Two of these one-way valve members sit in series in the air outlet of a diving helmet, so 400 are needed a year. Each lies on a flat metal seat with six 9 mm ports on a 22 mm circle, in a chamber 42 mm wide or more. It must open to a few millibars of air and close by itself against sea water. An M3 button-head screw, with a 5.7 mm head, holds it at the centre; the underside of the head stops 2 mm above the seat. On one of the two rests a flat plunger, 34 mm across. Its underside is hollowed 1.5 mm deep inside 28 mm, and 3.5 mm deep inside 10 mm.

A disc that bends needs no hinge or spring. Silicone stays flexible in cold water, and press-moulding gives a flat sealing face with no machining.

The ports reach 15.5 mm from the centre. At 36 mm across, the disc laps them by 2.5 mm and still leaves 3 mm all round in the smaller chamber. It is 1.5 mm thick, thin enough to bend readily while it spans the 9 mm holes.

The centre needs more rubber than the lip, because the screw must grip without dishing the disc. A hub 8 mm across rises to 2.5 mm, and the screw squeezes it to 2 mm. The hub stays 2.5 mm inside the ports and fits the plunger's 10 mm hollow. A 3 mm hole takes the screw. Both faces are open to the mould's pull, so a plain two-part mould makes it.

The model, in CadQuery:

```python
"""Flapper."""

import cadquery as cq

M3 = (3, 0.5)
FLAPPER_D = 36
FLAPPER_T = 1.5
FLAPPER_HUB = (8, 2.5)


result = (
    cq.Workplane("XY")
    .circle(FLAPPER_D / 2)
    .extrude(FLAPPER_T)
    .union(cq.Workplane("XY").circle(FLAPPER_HUB[0] / 2).extrude(FLAPPER_HUB[1]))
    .cut(cq.Workplane("XY").circle(M3[0] / 2).extrude(FLAPPER_HUB[1]))
)
```
